The nose of a floor-cleaning robot runs on a swivelling caster. Design the piece between chassis and roller. Heights are from the floor, the rest from the swivel axis.

- Chassis: a 7.3 mm bore from z 26 to 40, above a recess of 46 mm diameter whose ceiling is at z 26.
- Bottom cover: a 46 mm hole, z 9 to 11.
- From above, an 11 mm washer and a 2.9 mm tapping screw keep the piece in.
- Roller: 22 mm diameter, 18 mm wide at the hub, on a 3 mm pin 24 mm long. Its tread is 17 mm wide and crowned, down to 20.2 mm diameter at the edges.
- The roller must trail and follow freely, all the way round.
- Worst load: the robot's whole 46 N as it drops off a sill, with 34 N of push against an edge.
- Hair and grit must be kept out of the swivel.
- 200,000 a year.

Trail makes a caster follow, and the 46 mm recess limits it. With the axle 7 mm behind the swivel, the roller's corners sweep a 19.1 mm radius, 0.9 mm inside a skirt of 20 mm. The skirt's outside leaves a 1 mm gap to the recess, which keeps most hair out.

The stem is 7.1 mm thick where it leaves the shoulder at z 26. The push acts 15 mm below that, the weight 7 mm to the side: 34 × 15 + 46 × 7 = 832 N mm, or 24 MPa beside the screw's pilot hole. Glass-filled nylon takes that easily and slides well in the chassis. The stem ends 0.3 mm above the chassis, so the washer can't clamp it.

Two cheeks, 2.4 mm thick at the root and 2.1 mm at the pin, hold the pin in 2.96 mm bores, with 0.3 mm free at each side of the roller. The bores run on through the skirt: there the pin goes in, and there the mould's one slide comes out.

The model, in build123d:

```python
"""Caster fork."""

import math
from build123d import *

DRAFT = 0.6
PILOT = {2.2: 1.75, 2.9: 2.3}
BELLY = 9
CASTER_TRAIL = 7
CASTER_D = 22
CASTER_R = 22
CASTER_TOP = 40


def tan(degrees):
    return math.tan(math.radians(degrees))


def closed(bends):
    """A sketch from its corners in turn: (point,) or (start, middle, end) of an arc."""
    edges = []
    for bend, following in zip(bends, bends[1:] + bends[:1]):
        if len(bend) == 3:
            edges.append(Edge.make_three_point_arc(*bend))
        if (following[0] - bend[-1]).length > 1e-6:
            edges.append(Edge.make_line(bend[-1], following[0]))
    return Face(Wire(edges))


def poly(*corners):
    """A polygon through (x, y), or (x, y, radius) where the corner is rounded."""
    if sum(a[0] * b[1] - b[0] * a[1] for a, b in zip(corners, corners[1:] + corners[:1])) < 0:
        corners = corners[::-1]

    def sketch(grow=0):
        points, bends = [Vector(c[0], c[1]) for c in corners], []
        for k, corner in enumerate(corners):
            a, b = (points[k] - points[k - 1]).normalized(), (points[(k + 1) % len(points)] - points[k]).normalized()
            at = points[k] + Vector(a.Y + b.Y, -a.X - b.X) * (grow / (1 + a.dot(b)))
            if len(corner) == 2 or not corner[2]:
                bends.append((at,))
                continue
            turn = math.atan2(a.cross(b).Z, a.dot(b))
            r = max(corner[2] + (grow if turn > 0 else -grow), 0.2)
            leg = r * math.tan(abs(turn) / 2)
            bends.append((at - a * leg, at + (b - a).normalized() * (math.hypot(r, leg) - r), at + b * leg))
        return closed(bends)
    return sketch


def rect(x0, x1, y0, y1, r=0):
    return poly((x0, y0, r), (x1, y0, r), (x1, y1, r), (x0, y1, r))


def disc(at, d):
    return lambda grow=0: Face(Wire.make_circle(d / 2 + grow, Plane(origin=(at[0], at[1], 0))))


def stack(outline, *levels, on=Plane.XY):
    """A ruled loft of an outline through levels (height, grow)."""
    body = Solid.make_loft([(on.location * Pos(0, 0, z) * outline(grow)).outer_wire() for z, grow in levels], ruled=True)
    if not body.faces().filter_by(GeomType.BSPLINE):
        return body
    return Solid(Shell([Face(Wire.make_polygon([e @ 0 for e in f.outer_wire().order_edges()])) if f.geom_type == GeomType.BSPLINE and f.is_planar else f for f in body.faces()]))


def pad(outline, z0, z1, draft=DRAFT, grow=0, on=Plane.XY):
    """An extrusion that is true to size at z0 and narrows toward z1 by its draft."""
    if not draft:
        return Solid.extrude(on.location * Pos(0, 0, z0) * outline(grow), on.z_dir * (z1 - z0))
    return stack(outline, (z0, grow), (z1, grow - abs(z1 - z0) * tan(draft)), on=on)


def peg(at, d, z0, z1, draft=DRAFT, on=Plane.XY):
    return pad(disc(at, d), z0, z1, draft, on=on)


def bore(at, d, z0, z1, on=Plane.XY):
    return pad(disc(at, d), z0, z1, 0, on=on)


def pilot(at, screw, z0, z1, on=Plane.XY):
    """The hole for a tapping screw that goes in at z0."""
    return peg(at, PILOT[screw] + 0.06, z0, z1, on=on)


def turned(*profile, start=0, end=360, at=(0, 0), on=Plane.XY):
    """A revolve of the profile (r, z) or (r, z, radius) about the plane's normal."""
    section = Rot(0, 0, start) * Plane.XZ.location * poly(*profile)()
    return on.location * Pos(at[0], at[1], 0) * Solid.revolve(section, end - start, Axis.Z)


def common(first, *others):
    """What bodies share; unlike a builder's intersection it leaves the part in hand alone."""
    for other in others:
        first = Compound(list((first & other).solids()))
    return first


def flat(items):
    return [s for item in items for s in (flat(item) if isinstance(item, (list, tuple)) else item.solids())]


def join(*features):
    add(flat(features))


def cut(*features):
    add(flat(features), mode=Mode.SUBTRACT)


def mirrored(*bodies):
    return [b for body in flat(bodies) for b in (body, body.mirror(Plane.YZ))]


ORIGIN = (0, 0)

r, low, axle = CASTER_R, BELLY - 1.2, (-CASTER_TRAIL, CASTER_D / 2)
with BuildPart() as fork:
    join(turned((0, 25.2), (r - 0.2, 25.2, 2), (r, BELLY), (r - 1.2, low), (r - 1.8, low), (r - 2, 23.2), (0, 23.2)),
         peg(ORIGIN, 10, 25, 26), peg(ORIGIN, 7.1, 26, CASTER_TOP + 0.3, 0.5))
    join(common(Compound(mirrored(pad(rect(9.2, 11.6, -30, 30), 23.7, low + 0.2))), peg(ORIGIN, 2 * r - 2.4, low, 24)))
    cut(bore(axle, 2.96, -30, 30, Plane.YZ), pilot(ORIGIN, 2.9, CASTER_TOP + 0.3, 26))

result = fork.part
```
